- Datum: centre of the joint face where a drone's folding arm meets its root; x out along the arm, z along the hinge pin.
- Behind: a frame post at x = -60, with four M5 screws on a 38 mm circle at 45°, and 5 mm dowels at y = ±19.
- Hinge: 10 mm pin at y = 30. The arm's knuckle is 30 mm high, 10 mm in radius, with a 1 mm lining below it. A thrust bush, 13 mm outside, slides along the pin's axis above it.
- Lock: a hand screw along x at y = -38, in an M12 x 1.25 thread insert 11.5 mm long.
- Leads in a 25 mm way pass through to the post.
- Load: 218 N of thrust along z, 780 mm out. On the two front arms, the pin leans 10° from the thrust.
- The arm swings 112.5° toward the pin's side. Outdoors, in spray mist.
- 240 a year.

Thrust makes 170 N m at the joint face and 183 N m at the post. The root is milled from 6061-T6 and anodised, because its faces meet and part at every folding.

I make it 52 mm high to give the joint a long lever. At the post, the two screws on the stretched side see about 2.1 kN each, 148 MPa. They reach 10 mm into a foot 17 mm thick.

In front of the foot, a 42 mm hollow saves weight and gives the leads room. It lies 3 mm off centre, away from the pin; centred, it would break into the fork. Shallow recesses above and below leave walls of 2.5 mm.

The fork is 31.2 mm high for knuckle and lining. The upper ear is reamed to 13 mm for the sliding bush. Opposite, a lug 13 mm thick holds the lock's insert.

The part in CadQuery (millimetres):

```python
"""Side root."""

import math
import cadquery as cq

PITCH = {3: 0.5, 4: 0.7, 5: 0.8, 6: 1.0, 8: 1.25, 12: 1.25}  # ISO 261; M12 is fine, the others coarse
DOWEL_D = 5
DOWEL_LEN = 10
DOWEL_PRESS = 0.02
POCKET_R = 4.5
ROOT_PCD, CABLE_WAY, ROOT_THREAD = 38, 25, 12
ROOT_LEN, ROOT_W, ROOT_H, ROOT_CHAMFER, ROOT_RECESS = 60, 54, 52, 11, 2.5
ROOT_HOLLOW, ROOT_HOLLOW_Y, ROOT_FOOT = 42, -3, 17
PIN_Y, PIN_D, KNUCKLE_R, KNUCKLE_H, KNUCKLE_PLAY, KNUCKLE_FLAT = 30, 10, 10, 30, 0.1, 28
BUSH_D, LINING_T = 13, 1
SOCKET_FLANGE = 16
LOCK_Y = -38
LOCK_LUG_Y = -47.5
LOCK_LUG_HALF = 7
ROOT_LUG = 13
INSERT_D = 12
SCREW_D = 5


def tap_drill(d):
    return round(d - PITCH[d] + 0.01, 1)


FORK_FLOOR = PIN_Y - KNUCKLE_R - 0.5
w, h = ROOT_W / 2, ROOT_H / 2

# The joint face, with the lock's lug opposite the pin.
half = [(LOCK_LUG_Y, LOCK_LUG_HALF), (-w, h - ROOT_CHAMFER), (ROOT_CHAMFER - w, h), (w, h)]
root = (
    cq.Workplane("YZ")
    .polyline(half + [(y, -z) for y, z in reversed(half)])
    .close()
    .extrude(-ROOT_LEN)
    .edges("|X")
    .edges(cq.selectors.BoxSelector((-ROOT_LEN, -w - 1, -h), (0, -w + 1, h)))
    .fillet(2 * POCKET_R)
)

# The lug stands only at the joint.
behind_lug = (
    cq.Workplane("XY")
    .moveTo(-ROOT_LEN, LOCK_LUG_Y)
    .lineTo(-ROOT_LUG, LOCK_LUG_Y)
    .lineTo(-ROOT_LUG, -w)
    .lineTo(-ROOT_LEN, -w)
    .close()
    .extrude(h, both=True)
    .edges("|Z and >X and >Y")
    .fillet(10.5)
)
root = root.cut(behind_lug)

cheek = (
    cq.Workplane("XY")
    .polyline([(-38, w - 1), (0, w - 1), (0, PIN_Y + KNUCKLE_R), (-10, PIN_Y + KNUCKLE_R), (-30, w), (-38, w)])
    .close()
    .extrude(h, both=True)
    .edges(cq.selectors.NearestToPointSelector((-10, PIN_Y + KNUCKLE_R, 0)))
    .fillet(10)
    .edges(cq.selectors.NearestToPointSelector((-30, w, 0)))
    .fillet(20)
)
root = root.union(cheek)

# The half round about the hinge pin; a flat leads it into the joint face, where a cutter has no room.
flat = math.radians(KNUCKLE_FLAT)
knuckle = (
    cq.Workplane("XY")
    .moveTo(0, PIN_Y + KNUCKLE_R)
    .lineTo(0, PIN_Y - KNUCKLE_R)
    .lineTo(KNUCKLE_R * math.tan(flat / 2), PIN_Y - KNUCKLE_R)
    .lineTo(KNUCKLE_R * math.sin(flat), PIN_Y - KNUCKLE_R * math.cos(flat))
    .threePointArc((KNUCKLE_R, PIN_Y), (0, PIN_Y + KNUCKLE_R))
    .close()
    .extrude(h, both=True)
)
root = root.union(knuckle)

# The room for a knuckle and the lining under it.
low, top = -KNUCKLE_H / 2 - LINING_T, KNUCKLE_H / 2 + 2 * KNUCKLE_PLAY
start, end = -SOCKET_FLANGE - 1, KNUCKLE_R + 1
fork = (
    cq.Workplane("XY")
    .box(end - start, PIN_Y + KNUCKLE_R + 1 - FORK_FLOOR, top - low, centered=False)
    .translate((start, FORK_FLOOR, low))
    .edges("|Y and <X")
    .fillet(POCKET_R)
)
root = root.cut(fork)

recess = (
    cq.Workplane("XY")
    .box(ROOT_LEN - 30, w + 5, 2 * ROOT_RECESS, centered=(False, False, True))
    .edges("|Z")
    .fillet(POCKET_R)
    .translate((18 - ROOT_LEN, -10, 0))
)
for z in (h, -h):
    root = root.cut(recess.translate((0, 0, z)))

joint = cq.Workplane("YZ")
root = (
    root.copyWorkplane(joint)
    .pushPoints([(0, 0)])
    .hole(CABLE_WAY, ROOT_LEN)
    .copyWorkplane(joint)
    .pushPoints([(ROOT_HOLLOW_Y, 0)])
    .hole(ROOT_HOLLOW, ROOT_LEN - ROOT_FOOT)
    .copyWorkplane(joint)
    .pushPoints([(LOCK_Y, 0)])
    .hole(INSERT_D, ROOT_LUG + 2)
)

# Tapped holes for the root's screws
root = (
    root.copyWorkplane(cq.Workplane("ZY", origin=(-ROOT_LEN, 0, 0)))
    .polarArray(ROOT_PCD / 2, 45, 360, 4)
    .cboreHole(tap_drill(SCREW_D), SCREW_D, ROOT_THREAD, ROOT_THREAD + 3 * PITCH[SCREW_D])
)

# Reamed holes for the hinge pin and its bush
root = (
    root.copyWorkplane(cq.Workplane("XY", origin=(0, 0, h)))
    .pushPoints([(0, PIN_Y)])
    .cboreHole(PIN_D, BUSH_D, (ROOT_H - KNUCKLE_H) / 2, ROOT_H)
)

# Dowel holes, reamed and blind
dowel_d = DOWEL_D - DOWEL_PRESS
depth = DOWEL_LEN / 2 + 0.3
pilot = round(dowel_d - 0.2, 1)
dowel_hole = (
    cq.Workplane("XY")
    .polyline([
        (0, 0),
        (0, dowel_d / 2),
        (depth, dowel_d / 2),
        (depth, pilot / 2),
        (depth + 0.7, pilot / 2),
        (depth + 0.7 + 0.3 * pilot, 0),
    ])
    .close()
    .revolve(360, (0, 0), (1, 0))
)
for y in (-ROOT_PCD / 2, ROOT_PCD / 2):
    root = root.cut(dowel_hole.translate((-ROOT_LEN, y, 0)))

result = root
```
